60,000 a year, twelve in each motor. After winding, this piece closes the mouth of a stator slot and keeps the two coil sides in the slot apart. They belong to different phases of a 200 V winding.

Positions are radii from the motor's axis, measured along the slot's middle line:
- The mouth is 2.8 wide and runs from the bore out to 40.2. From there the iron on each side slopes outward at 12.5°.
- The slot floor is at 55.
- Paper lines the slot. With its play it takes 0.4, and it is open 3.2 wide at the mouth.
- The lane between the coils is 2.8 wide.
- Iron and the floors of the end caps together are 76 long. The piece is pushed in from one end.
- The rotor turns inside a bore of radius 39.

The winding reaches 149 °C at its hottest. Varnish soaks everything afterwards.

One piece does both jobs: a head shuts the mouth and a thin blade stands between the phases. At 60,000 a year it is moulded. PPS-GF40 bears the 149 °C and insulates.

The head is 7.6 wide, well over the paper's 3.2 opening. Its underside slopes at 12.5° like the iron, so it lies flat on the paper and cannot fall toward the rotor.

The blade is 1.4 thick at its root, which leaves 0.7 to the coil on each side of the lane. It narrows by 1° a side, for release from the mould, and ends 0.3 short of the paper on the slot floor. The wedge therefore never jams between floor and mouth.

The head is 76 long and runs through the floors of both end caps. The blade's ends lean back 10° to lead it between the coils, so its outer edge is only 71.4 long. It parts the phases over all the iron and 0.7 beyond at each end, but there the outer edge stops 2.3 short of the cap floor's outer face. Past the blade's ends only the lane's 2.8 keeps the coils apart. It needs no catch, since the varnish bonds it.

CAD program (FreeCAD, mm):

```python
"""Slot wedge. Its head shuts the slot's mouth, and its blade parts the two phases; z points outward from the head's edge."""

import math
import FreeCAD as App
import Part
from FreeCAD import Vector

SHEET_T = 0.5
SHEETS = 140
CORE_L = SHEET_T * SHEETS
SLOTS = 12
TOOTH_W = 10
SHOE_ROOT = 41.3
SHOE_TIP = 40.2
SLOT_FLOOR = 55
SLOT_MOUTH = 2.8  # the mouth and the lane between two coils pass a winding needle 2 wide
LINER_T, LINER_PLAY, LINER_MOUTH = 0.25, 0.15, 3.2  # one paper runs through each slot and both end caps; varnish fills the play, which is for the stagger of the sheets
LINER_IN = LINER_PLAY + LINER_T
CAP_T = 3
CAP_DRAFT = 1
WEDGE_W, WEDGE_EDGE, BARRIER_T, BARRIER_PLAY = 7.6, 1, 1.4, 0.3


def polar(radius, angle):
    return radius * math.cos(math.radians(angle)), radius * math.sin(math.radians(angle))


def lean(depth, degrees):
    return depth * math.tan(math.radians(degrees))


HALF_SLOT = 180 / SLOTS


def tooth_flank(along):
    """A point on a tooth's side, seen from the slot beside it."""
    (x, y), (u, v) = polar(along, HALF_SLOT), polar(TOOTH_W / 2, HALF_SLOT - 90)
    return x + u, y + v


SHOE_SLOPE = math.degrees(math.atan2(tooth_flank(SHOE_ROOT)[0] - SHOE_TIP, tooth_flank(SHOE_ROOT)[1] - SLOT_MOUTH / 2))
WEDGE_SEAT = SHOE_TIP + LINER_IN / math.cos(math.radians(SHOE_SLOPE)) + lean((WEDGE_W - SLOT_MOUTH) / 2, SHOE_SLOPE)
WEDGE_L = CORE_L + 2 * CAP_T

tip = SLOT_FLOOR - LINER_IN - BARRIER_PLAY - WEDGE_SEAT
half = [(LINER_MOUTH / 2, -lean((WEDGE_W - LINER_MOUTH) / 2, SHOE_SLOPE)), (WEDGE_W / 2, 0), (WEDGE_W / 2 - lean(WEDGE_EDGE, 3), WEDGE_EDGE),
        (BARRIER_T / 2, WEDGE_EDGE), (BARRIER_T / 2 - lean(tip, CAP_DRAFT), tip)]
outline = half + [(-x, z) for x, z in half[::-1]]
tee = Part.Face(Part.makePolygon([Vector(x, -WEDGE_L / 2, z) for x, z in outline + outline[:1]]))
wedge = tee.extrude(Vector(0, WEDGE_L, 0))
corners = [e for e in wedge.Edges
           if abs(abs(e.CenterOfMass.x) - BARRIER_T / 2) < 0.01 and abs(e.CenterOfMass.z - WEDGE_EDGE) < 0.01]
wedge = wedge.makeFillet(0.4, corners)

end = WEDGE_L / 2
top = end - lean(tip, 10)  # lead-in
side = [(-end, -WEDGE_EDGE), (end, -WEDGE_EDGE), (end, 0), (top, tip), (-top, tip), (-end, 0)]
side_face = Part.Face(Part.makePolygon([Vector(-WEDGE_W, y, z) for y, z in side + side[:1]]))
wedge = wedge.common(side_face.extrude(Vector(2 * WEDGE_W, 0, 0))).removeSplitter()

result = wedge
Part.show(result)
```
